At the end of a robot's forearm, 1.1 m from the elbow that must lift it, a fork rolls about x and carries a tilting housing on the y axis. Datum is where the axes cross. At x = −350 the fork meets a Ø156 rotating flange with twelve M10 screws on Ø124 and a Ø90 centring bore. The tilt drive's output, with 28 M8 threads on Ø152, ends at y = 145 and brings all the tilt torque, 2,900 N m at peak; a ball bearing, Ø90 × 18, supports the other side from y = −96 to −114. The housing, Ø206 about its tool axis, tilts ±125°. Gear sleeves Ø62 enter along y at x = −285 and −200, seated at y = −76, and along x, seated at x = −361. The gears run in fluid grease; two belts run outside the right cheek. Grinding dust surrounds it. Build 1,000 a year.

Every kilogram here loads the elbow at 1.1 m, so the fork is aluminium A356. Gear chamber, belt case and the gap between the cheeks are hollow shapes that sand cores form in one piece; the seats are then milled.

The left cheek carries all the tilt torque. It is weakest beside the crotch's nose, at x = −145: 21 mm thick, 170 mm high and rounded outside, with a modulus of about 70,000 mm³, so 2,900 N m gives 41 MPa. A 25 mm fillet leads it into the crotch.

The crotch is a wedge with a rounded nose. Its flanks lie parallel to the tool axis at ±125° and 115 mm from it, which clears the housing by 12 mm.

The rear wall is 32 mm thick, so the M10 threads end blind and no grease can follow them. The two M6 holes for the tilt's stop buffers end blind too. They are 15.5 mm deep to the drill's point and would break through the crotch's flanks, which are only 12 mm thick, and grease would creep out along the studs; so each ends in a boss inside the chamber, with 5 mm of metal round it. The bosses stand upright, so that the core box draws off them. The right side is a belt case with an open rim, faced and tapped for a cover. Two oil holes open above and below.

The part in CadQuery (millimetres):

```python
"""Wrist fork."""

import math
import cadquery as cq

FOREARM_LENGTH = 1100
STOCK = 3
PITCH = {3: 0.5, 4: 0.7, 5: 0.8, 6: 1, 8: 1.25, 10: 1.5, 12: 1.75, 16: 2, 20: 2.5, 24: 3}
CLEAR = {3: 3.4, 4: 4.5, 5: 5.5, 6: 6.6, 8: 9, 10: 11, 12: 13.5, 16: 17.5, 20: 22, 24: 25}
LEAD_IN = 0.8
PILOT_PLAY = 0.04
PORT_D = 10


class Reducer:
    def __init__(self, output, flange_to, output_ring):
        self.output, self.flange_to, self.output_ring = output, flange_to, output_ring


def spaced(count, first=None):
    return tuple((180 / count if first is None else first) + k * 360 / count for k in range(count))


R4 = Reducer(156, 37, (124, 10, spaced(12)))
R5 = Reducer(176, 33, (152, 8, spaced(28)))
DOWEL_D, DOWEL_L, DOWEL_AT = 8, 20, {R4: 62, R5: 55}  # ISO 2338: clocks each carrier on its link
GAUGE_REACH = 50
GAUGE_SPOT = 28
ARM_NOSE = 713
FORK_REAR = ARM_NOSE + R4.flange_to - FOREARM_LENGTH
NECK_R = 92  # it fits the vise
FORK_ROWS = ((FORK_REAR - STOCK, -NECK_R, NECK_R, NECK_R, 2), (-318, -NECK_R, NECK_R + 1, NECK_R, 2), (-260, -110, 124, 99, 2.6), (-195, -120, 152, 98, 3.8), (-120, -122, 166, 93, 6), (-60, -122, 168, 86, 8), (0, -122, 168, 82, 8))  # x, right, left, half height, fullness
LEFT_IN, LEFT_OUT, LEFT_R = 145, 172, 100
CHEEK_FLAT, CHEEK_RUNOUT = [(8 * k - 91, 11 * k + 34) for k in range(7)], 33  # the milled inner face narrows into the crotch: x and half height
RIGHT_IN, RIGHT_OUT, RIGHT_R = -106, -135, 84
BELT_FLOOR = -115
COVER_RIM = 17
COVER_REAR, COVER_HALF = -346, 70
CROTCH, SWING_LIMIT = 115, 125
CHEEK_FILLET = 25  # between the crotch and the left cheek, which carries the A5 reducer
A5_APEX, A6_APEX = -285, -200
SWING_FLANGE = LEFT_IN - R5.flange_to
SIDE_CAP_PILOT = 60
SIDE_RECESS = 9
FORK_SPIGOT = 90
FORK_WALL = 32  # between the A4 carrier and the oil of the gear chamber; the carrier's threads end blind in it
CART_FROM = 44
CART_SEAT = 76
CART_SHOULDER = 96
CART_TO = 114
CART_D = 62
CART_FLANGE_D = 84
CART_CIRCLE = 73
COLLAR_TO = 117
B6011 = (55, 90, 18)
KEEPER_SCREWS = 72
KEEPER_BORE = 84
CHEEK_FLOAT = 0.5
ROLLER_FOOT = 4
INNER_BELT, OUTER_BELT = COLLAR_TO, 139
ROLLERS = {INNER_BELT: ((-112, 23), 180), OUTER_BELT: ((-84, -25), 0)}  # the place of each one's screw, and the angle to which it is set
WAYS = {"+X": cq.Vector(1, 0, 0), "-X": cq.Vector(-1, 0, 0), "+Y": cq.Vector(0, 1, 0), "-Y": cq.Vector(0, -1, 0), "+Z": cq.Vector(0, 0, 1), "-Z": cq.Vector(0, 0, -1)}
for way, side in (("A5 up", 1), ("A5 down", -1)):
    WAYS[way] = cq.Vector(math.sin(math.radians(SWING_LIMIT)), 0, -side * math.cos(math.radians(SWING_LIMIT)))


class Holes:
    def __init__(self, way, points, d, depth, kind, blind, pitch):
        self.way, self.points, self.d, self.depth = way, points, d, depth
        self.kind, self.blind, self.pitch = kind, blind, pitch


def facing(way, at=(0, 0, 0)):
    """The plane through a point that looks along an axis."""
    square = next(WAYS[name] for name in ("+X", "+Y", "+Z") if abs(WAYS[name].dot(WAYS[way])) < 1e-9)
    return cq.Plane(cq.Vector(at), square, WAYS[way])


def polar(r, angle, x=0, y=0):
    return x + r * math.cos(math.radians(angle)), y + r * math.sin(math.radians(angle))


def circle_of(circle, angles):
    return [polar(circle / 2, a) for a in angles]


def holes(way, at, points, d, depth, kind="drill", blind=False, pitch=None):
    return Holes(way, [facing(way, at).toWorldCoords(p) for p in points], d, depth, kind, blind, pitch or (PITCH[d] if kind == "tap" else None))


def tapped(way, at, points, d, depth, pitch=None):
    return holes(way, at, points, d, depth, "tap", True, pitch)


def gauge_port(name, way, at, depth, spot=GAUGE_SPOT):
    """The way of a gauge cartridge through a wall, spot-faced and tapped at its mouth."""
    return {f"{name} seat": holes(way, cq.Vector(at) + WAYS[way] * STOCK, [(0, 0)], spot, STOCK, "spot"),
            f"{name} way": holes(way, at, [(0, 0)], 12 - PITCH[12], depth), name: holes(way, at, [(0, 0)], 12, 12, "tap")}


def dowel_hole(r, way, at, through=0):
    return holes(way, at, [(DOWEL_AT[r], 0)], DOWEL_D + 0.1, through or DOWEL_L / 2 + 1, "ream", not through)


def ring_points(ring):
    return circle_of(ring[0], ring[2])


def core_drill(h):
    """Diameter and full depth of the drill that opens a hole."""
    if h.kind == "tap":
        return round(h.d - h.pitch, 2), h.depth + 2 * h.pitch * h.blind
    return (round(h.d, 1) - (0.15 if h.d <= 13 else 0.25), h.depth + h.blind) if h.kind == "ream" else (h.d, h.depth)


def outline(points):
    """A sketch from corners (x, y) or (x, y, radius)."""
    sketch = cq.Sketch().polygon([p[:2] for p in [*points, points[0]]])
    for p in points:
        if len(p) > 2:
            sketch = sketch.vertices(cq.selectors.NearestToPointSelector((p[0], p[1], 0))).fillet(p[2]).reset()
    return sketch


def wrap(circles, inset=0):
    """The sketch that a band encloses when it is led anticlockwise round circles (x, y, radius)."""
    circles = [(x, y, r - inset) for x, y, r in circles]
    spans = []
    for (ax, ay, ra), (bx, by, rb) in zip(circles, circles[1:] + circles[:1]):
        out = math.degrees(math.atan2(by - ay, bx - ax) - math.acos((ra - rb) / math.hypot(bx - ax, by - ay)))
        spans.append((polar(ra, out, ax, ay), polar(rb, out, bx, by), out))
    edges = []
    for (x, y, r), before, after in zip(circles, spans[-1:] + spans, spans):
        sweep = (after[2] - before[2]) % 360
        middle = polar(r, before[2] + sweep / 2, x, y)
        edges.append(cq.Edge.makeThreePointArc(cq.Vector(*before[1]), cq.Vector(*middle), cq.Vector(*after[0])))
        edges.append(cq.Edge.makeLine(cq.Vector(*after[0]), cq.Vector(*after[1])))
    return cq.Sketch().face(cq.Wire.assembleEdges(edges))


def discs(d, points=((0, 0),)):
    return cq.Sketch().push(list(points)).circle(d / 2).reset()


def prism(sketch, start, end, plane="XY"):
    """Extrudes a sketch between two heights over a plane."""
    return cq.Workplane(plane).workplane(offset=start).placeSketch(sketch).extrude(end - start)


def across(sketch, y0, y1):
    """Extrudes a side view (x, z) from y0 to y1."""
    return prism(sketch, -y0, -y1, "XZ")


def turned(profile, way, at=(0, 0, 0)):
    """Revolves a profile (radius, height, corner radius) about an axis through a point."""
    plane = facing(way, at)
    half = cq.Plane(plane.origin, plane.xDir, plane.xDir.cross(plane.zDir))
    return cq.Workplane(half).placeSketch(outline(profile)).revolve(360, (0, 0, 0), (0, 1, 0))


def drill(body, *groups):
    """Cuts holes: threads at their major diameter, blind holes with the drill's point."""
    tools = []
    for h in groups:
        d, depth = core_drill(h)
        step = [(d / 2, -h.depth), (d / 2, -depth)] if h.kind == "tap" and h.blind else []
        profile = [(0, 0), (h.d / 2, 0), (h.d / 2, -h.depth if step else -depth), *step, (0, -depth - 0.3 * d * h.blind)]
        tools += [turned(profile, h.way, p).val() for p in h.points]
    return body.cut(cq.Workplane().newObject(tools))


class Seat:
    def __init__(self, way, at, face, bores):
        self.way, self.at, self.face, self.bores = way, at, face, bores


def machine(body, *seats):
    for seat in seats:
        top = seat.face or seat.bores[0][0] + 2 * LEAD_IN
        profile, depth = [(0, STOCK + 1), (top / 2, STOCK + 1), (top / 2, 0)], 0
        for k, (d, deep) in enumerate(seat.bores):
            profile += [(d / 2, -depth)] if k else [(d / 2 + LEAD_IN, 0)] * bool(seat.face) + [(d / 2, -LEAD_IN)]
            profile, depth = profile + [(d / 2, -deep)], deep
        body = body.cut(turned(profile + [(0, -depth)], seat.way, seat.at))
    return body


def even(rows, count):
    """Rows at even steps on curves that pass through the given ones and never overshoot them."""
    steps = [math.hypot(b[0] - a[0], max(abs(v - u) for u, v in zip(a[1:], b[1:]))) for a, b in zip(rows, rows[1:])]
    rates = [[(v - u) / h for u, v in zip(a, b)] for a, b, h in zip(rows, rows[1:], steps)]
    slopes = [rates[0], *([2 * p * q / (p + q) if p * q > 0 else 0 for p, q in zip(a, b)] for a, b in zip(rates, rates[1:])), rates[-1]]
    out = []
    for i in range(count):
        s, k = i * sum(steps) / (count - 1), 0
        while k < len(steps) - 1 and s > steps[k]:
            s, k = s - steps[k], k + 1
        t, h = s / steps[k], steps[k]
        out.append([(1 + 2 * t) * (1 - t) ** 2 * a + t * (1 - t) ** 2 * h * p + t * t * (3 - 2 * t) * b + t * t * (t - 1) * h * q for a, b, p, q in zip(rows[k], rows[k + 1], slopes[k], slopes[k + 1])])
    return out


def squircle(angle, w, h, n):
    """The radius of a full oval with half axes w and h."""
    c, s = polar(1, angle)
    return (abs(c / w) ** n + abs(s / h) ** n) ** (-1 / n)


def spline_section(x, halves):
    """A section across x from two runs of points (y, z) that meet at the parting."""
    return cq.Wire.assembleEdges([cq.Edge.makeSpline([cq.Vector(x, *p) for p in half], parameters=list(range(len(half)))) for half in halves])


COVER = ((0, 0, RIGHT_R), (COVER_REAR + 34, COVER_HALF - 34, 34), (COVER_REAR + 34, 34 - COVER_HALF, 34))
COVER_SCREWS = [polar(RIGHT_R - 9, a) for a in (-90, -45, 0, 45, 90)] + [(x, side * (RIGHT_R - 9 + x * 0.045)) for x in (-78, -156, -234, -312) for side in (-1, 1)]
CART_SCREWS = circle_of(CART_CIRCLE, spaced(4))
APEXES = [(A5_APEX, 0), (A6_APEX, 0)]
CROTCH_SLOPE = 180 - SWING_LIMIT
A5_BUFFER = polar(60, SWING_LIMIT, -CROTCH / math.sin(math.radians(CROTCH_SLOPE)))
A5_GAUGE, GAUGE_RECESS = (-124, SWING_FLANGE + GAUGE_REACH, 0), (34, 70)
CHEEK_FACE, CHEEK_BOSS, ROLLER_BOSS = -CART_TO - CHEEK_FLOAT, 4 - CART_SHOULDER, -96
FORK_OIL, FORK_OIL_Z = (-240, 45), 102
CHAMBER_FROM = FORK_REAR + FORK_WALL
FORK_SEATS = {
    "input": Seat("-X", (A5_APEX - CART_SEAT, 0, 0), FORK_SPIGOT + 12, [(CART_D, CHAMBER_FROM + STOCK - A5_APEX + CART_SEAT)]),
    "A5 cross": Seat("-Y", (A5_APEX, -CART_SEAT, 0), 0, [(CART_D, 34)]),
    "A6 cross": Seat("-Y", (A6_APEX, -CART_SEAT, 0), 0, [(CART_D, 34)]),
    "bearing": Seat("-Y", (0, CHEEK_FACE, 0), 128, [(B6011[1], B6011[2] + 2 * CHEEK_FLOAT), (KEEPER_BORE + 1, CHEEK_BOSS - CHEEK_FACE)]),
    "roller": Seat("-Y", (ROLLERS[INNER_BELT][0][0], ROLLER_FOOT - INNER_BELT, ROLLERS[INNER_BELT][0][1]), 36, []),
    "side cap": Seat("+Y", (0, LEFT_OUT, 0), 0, [(R5.output - 2, SIDE_RECESS), (SIDE_CAP_PILOT, LEFT_OUT - LEFT_IN + STOCK)]),
}
FORK_HOLES = {
    "fixture": holes("-Y", (0, BELT_FLOOR, 0), [*circle_of(R5.output_ring[0], (135, 225)), (A5_GAUGE[0], 0)], 9, RIGHT_IN - BELT_FLOOR),  # plugged after milling
    "A4 carrier": tapped("-X", (FORK_REAR, 0, 0), ring_points(R4.output_ring), 10, 23),
    "input": tapped("-X", FORK_SEATS["input"].at, CART_SCREWS, 5, 10),
    "A5 cross": tapped("-Y", FORK_SEATS["A5 cross"].at, CART_SCREWS, 5, 10),
    "A6 cross": tapped("-Y", FORK_SEATS["A6 cross"].at, CART_SCREWS, 5, 10),
    **{f"roller {plane}": holes("-Y", (0, ROLLER_FOOT - plane, 0), [at], 6, 17, "tap", plane == OUTER_BELT) for plane, (at, _) in ROLLERS.items()},
    "keeper": tapped("-Y", (0, CHEEK_FACE, 0), circle_of(KEEPER_SCREWS * math.sqrt(2), spaced(4, 0)), 5, 11),
    "A4 dowel": dowel_hole(R4, "-X", (FORK_REAR, 0, 0)),
    "A5 dowel": dowel_hole(R5, "+Y", (0, LEFT_OUT - SIDE_RECESS, 0), LEFT_OUT - SIDE_RECESS - LEFT_IN),
    "cover": tapped("-Y", (0, RIGHT_OUT, 0), COVER_SCREWS, 6, 15),
    "A5 carrier": holes("+Y", (0, LEFT_OUT - SIDE_RECESS, 0), ring_points(R5.output_ring), CLEAR[8], LEFT_OUT - SIDE_RECESS - LEFT_IN),
    **{f"oil {way}": holes(way, (*FORK_OIL, side * FORK_OIL_Z), [(0, 0)], PORT_D, 19, "tap", pitch=1) for way, side in (("+Z", 1), ("-Z", -1))},
    **gauge_port("gauge", "+Y", A5_GAUGE, A5_GAUGE[1] - LEFT_IN + 2 * STOCK),
    **{way: tapped(way, (A5_BUFFER[0], 0, side * A5_BUFFER[1]), [(0, 0)], 6, 12) for way, side in (("A5 up", 1), ("A5 down", -1))},
}


def fork_section(x, right, left, half, n, wall=0):
    points = [polar(squircle(a, (left - right) / 2 - wall, half - wall, n), a, (left + right) / 2) for a in range(0, 361, 9)]
    return spline_section(x, [points[:21], points[20:40] + points[:1]])


def crotch(more=0):
    """The side view of the room in which the swing housing turns."""
    tip = -(CROTCH + more) / math.sin(math.radians(CROTCH_SLOPE))
    x, z = polar(200, 180 - CROTCH_SLOPE, tip)
    return outline([(tip, 0, 30 - more), (x, z), (200, z), (200, -z), (x, -z)])


def gauge_recess():
    w, h = GAUGE_RECESS
    return wrap([(A5_GAUGE[0], side * (h - w) / 2, w / 2) for side in (-1, 1)])


def fork_skin():
    gap = across(crotch(), RIGHT_IN, LEFT_IN - STOCK)
    gap = gap.faces(">Y").edges().filter(lambda e: e.Center().x < -CROTCH).fillet(CHEEK_FILLET)
    return (
        cq.Workplane(obj=cq.Solid.makeLoft([fork_section(*row) for row in even(FORK_ROWS, 20)]))
        .union(turned([(0, LEFT_IN - STOCK), (LEFT_R, LEFT_IN - STOCK), (LEFT_R - 1, LEFT_OUT, 9), (0, LEFT_OUT)], "+Y"))
        .union(across(wrap(COVER), RIGHT_OUT - STOCK, -70))
        .cut(gap)
        .union(turned([(0, BELT_FLOOR), (64, BELT_FLOOR), (56, CHEEK_BOSS, 3), (0, CHEEK_BOSS)], "+Y"))
        .union(across(discs(20, [ROLLERS[INNER_BELT][0]]), BELT_FLOOR, ROLLER_BOSS))
        .cut(across(wrap(COVER, COVER_RIM), RIGHT_OUT - STOCK, BELT_FLOOR))
        .cut(across(wrap([(*p, CART_FLANGE_D / 2 - 2) for p in APEXES]), BELT_FLOOR, -CART_SEAT - STOCK))
        .union(across(discs(FORK_SEATS["bearing"].face - 2), CHEEK_FACE - STOCK, BELT_FLOOR))
        .union(across(discs(20, [ROLLERS[OUTER_BELT][0]]), RIGHT_OUT - STOCK, BELT_FLOOR))
        .union(turned([(0, -FORK_OIL_Z), (12, -FORK_OIL_Z), (15, 8 - FORK_OIL_Z), (15, FORK_OIL_Z - 8), (12, FORK_OIL_Z), (0, FORK_OIL_Z)], "+Z", (*FORK_OIL, 0)))
        .union(prism(discs(FORK_SPIGOT + 2 * STOCK), A5_APEX - CART_SEAT - STOCK, FORK_REAR, "YZ"))
    )


def fork_hollow():
    """The gear chamber and the cored bores."""
    room = (
        cq.Workplane(obj=cq.Solid.makeLoft([fork_section(*row, 13) for row in even(FORK_ROWS, 12)]))
        .intersect(prism(outline([(CHAMBER_FROM, -CART_FROM + 1), (-100, -CART_FROM + 1), (-100, 130), (CHAMBER_FROM, 130)]), -120, 120))
        .cut(across(crotch(12), -130, 180))
    )
    for way in ("+Z", "-Z"):  # bosses behind the flanks, in which the stop buffers' threads end blind
        room = room.cut(turned([(0, 34), (10, 34, 3), (11, 60), (0, 60)], way, (A5_BUFFER[0] - 8, 0, 0)))
    return (
        room.union(prism(discs(CART_D - 2 * STOCK), FORK_REAR - 70, A5_APEX, "YZ"))
        .union(across(discs(CART_D - 2 * STOCK, APEXES), -190, -30))
        .union(across(discs(KEEPER_BORE - 2 * STOCK), RIGHT_OUT, 0))
        .union(across(discs(SIDE_CAP_PILOT - 2 * STOCK), 0, LEFT_OUT + 10))
    )


spigot = A5_APEX - CART_SEAT
fork = (
    fork_skin()
    .cut(fork_hollow())
    .cut(turned([(FORK_SPIGOT / 2 - PILOT_PLAY / 2, spigot - STOCK), (110, spigot - STOCK), (110, FORK_REAR), (FORK_SPIGOT / 2 - PILOT_PLAY / 2, FORK_REAR)], "+X"))
    .cut(across(wrap([(*p, CART_FLANGE_D / 2 + 1) for p in APEXES]), BELT_FLOOR - 1, -CART_SEAT))
    .cut(across(cq.Sketch().rect(800, 300), RIGHT_OUT - STOCK, RIGHT_OUT))
)
for x, half in CHEEK_FLAT:
    fork = fork.cut(prism(wrap([(LEFT_IN - CHEEK_RUNOUT, z, CHEEK_RUNOUT) for z in (-half, half)]), x, LEFT_R + 1, "YZ"))
fork = fork.cut(across(gauge_recess(), A5_GAUGE[1], LEFT_OUT))
fork = machine(fork, *FORK_SEATS.values())
fork = drill(fork, *FORK_HOLES.values())

result = fork
```
